- Job: pushes and pulls the sliding jaw of an eyelash curler from the lever's crank.
- Datum: rivet axis, tool shut; x forward, y along the rivet, z up.
- Crank tip: two flats, 2.42 mm thick together, with 2.9 mm holes at x −9.7, z 7.1. It swings 40° down about the datum and is threaded onto this part.
- Jaw: the underside of its floor passes x 4.3, z 36.3, tipped 2° front up. The floor is a 4 mm wide arc, flat over its middle 1.8 mm, of 16.3 mm centre-line radius, with its ends at y ±15.5 and its middle 11.3 mm further forward. This part is fixed to it.
- Frame: two 2.5 mm round arms rise from y ±2.5 at z 6.8 to y ±15.5 at z 24.7. This part passes between them and should rest on them at full opening.
- The jaw slides 8.1 mm on a line leaning 20° forward.
- Push: 40 N, spread along the jaw's arc.
- Damp air; 500,000 a year.

The crank tip is narrow and the jaw is wide, so a wishbone suits: one S355 wire of 2.2 mm, folded at the crank, with two legs to the jaw. The fold is 3.2 mm wide inside and clears the 2.42 mm tip.

The legs meet the floor 8.5 mm each side of the middle. That is close to the centre of each half of the load, so the floor between them bends little. Spreading from 2.7 to 8.5 mm costs 20 × 5.8 / 1.05 = 111 MPa of sideways bending, against a yield of 355 MPa.

The legs don't spread until about 15 mm from the crank's hole. At full opening the start of the spread comes down between the frame's arms and wedges there, which gives the stop.

The last 8 mm run parallel to the jaw's path. The ends are ground flat to the floor, so they push face to face and can be butt welded without holes. The wire is bent on a wire former and nickel plated.

CAD program (CadQuery, mm):

```python
"""Link."""

from math import sin, sqrt, tan

import cadquery as cq

FORK_Z = 24.7
POST_Y = 15.5
POST_LEAN = 20
CRANK = 12
CRANK_ANGLE = 54
LINK_D, LEG_Y, LEG_R, LEG_RISE = 2.2, 8.5, 5, 10
FOLD_Y, FOLD_R, FOLD_BACK, LEG_PARALLEL = 2.7, 2.6, 0.25, 16.3  # open, the legs land in the fork where they start to spread
JAW_AT, JAW_TILT = 12.7, 2
JAW_BULGE = 11.3
JAW_T = 0.6
ARC_R = (POST_Y**2 + JAW_BULGE**2) / (2 * JAW_BULGE)
ARC_X = JAW_BULGE - ARC_R
LEG_X = ARC_X + sqrt(ARC_R**2 - LEG_Y**2)
SLANT = POST_LEAN + JAW_TILT  # of the posts to the jaw
POSTS = cq.Location((0, 0, FORK_Z), (0, POST_LEAN, 0))
JAW = POSTS * cq.Location((0, 0, JAW_AT), (0, -SLANT, 0)) * cq.Location((0, 0, JAW_T / 2))
LEVER = cq.Location((0, 0, 0), (0, -CRANK_ANGLE, 0))


def at(place, x=0, y=0, z=0):
    return cq.Vector((place * cq.Location((x, y, z))).toTuple()[0])


def rear(point):
    return cq.Vector(point.x, -point.y, point.z)


def bent_wire(points, radii, d):
    """Round wire through the corner points, bent at each to its radius."""
    edges, start = [], points[0]
    for before, corner, after, radius in zip(points, points[1:], points[2:], radii):
        back, on = (before - corner).normalized(), (after - corner).normalized()
        half = back.getAngle(on) / 2
        reach = radius / tan(half)
        middle = corner + (back + on).normalized() * (radius / sin(half) - radius)
        bend, end = corner + back * reach, corner + on * reach
        edges += [cq.Edge.makeLine(start, bend), cq.Edge.makeThreePointArc(bend, middle, end)]
        start = end
    edges.append(cq.Edge.makeLine(start, points[-1]))
    path = cq.Wire.assembleEdges(edges)
    profile = cq.Plane(origin=points[0], normal=points[1] - points[0])
    return cq.Workplane(profile).circle(d / 2).sweep(path)


def link_path(beyond=0):
    """The wishbone, with its legs ending at the underside of the jaw, or so far beyond it."""
    eye, foot, up = at(LEVER, y=-FOLD_Y, z=CRANK), at(JAW, LEG_X, -LEG_Y, -JAW_T), cq.Plane(POSTS).zDir
    knee = foot - up * LEG_RISE
    way = cq.Vector(knee.x - eye.x, 0, knee.z - eye.z).normalized()
    front = [foot + up * beyond, knee, eye + way * LEG_PARALLEL, eye - way * FOLD_BACK]
    return [*front, *map(rear, front[::-1])], [LEG_R, LEG_R, FOLD_R, FOLD_R, LEG_R, LEG_R]


# the legs' ends lie flat under the jaw's floor
above = cq.Workplane(cq.Plane(JAW * cq.Location((0, 0, -JAW_T)))).rect(60, 60).extrude(10)

result = bent_wire(*link_path(LINK_D), LINK_D).cut(above)
```
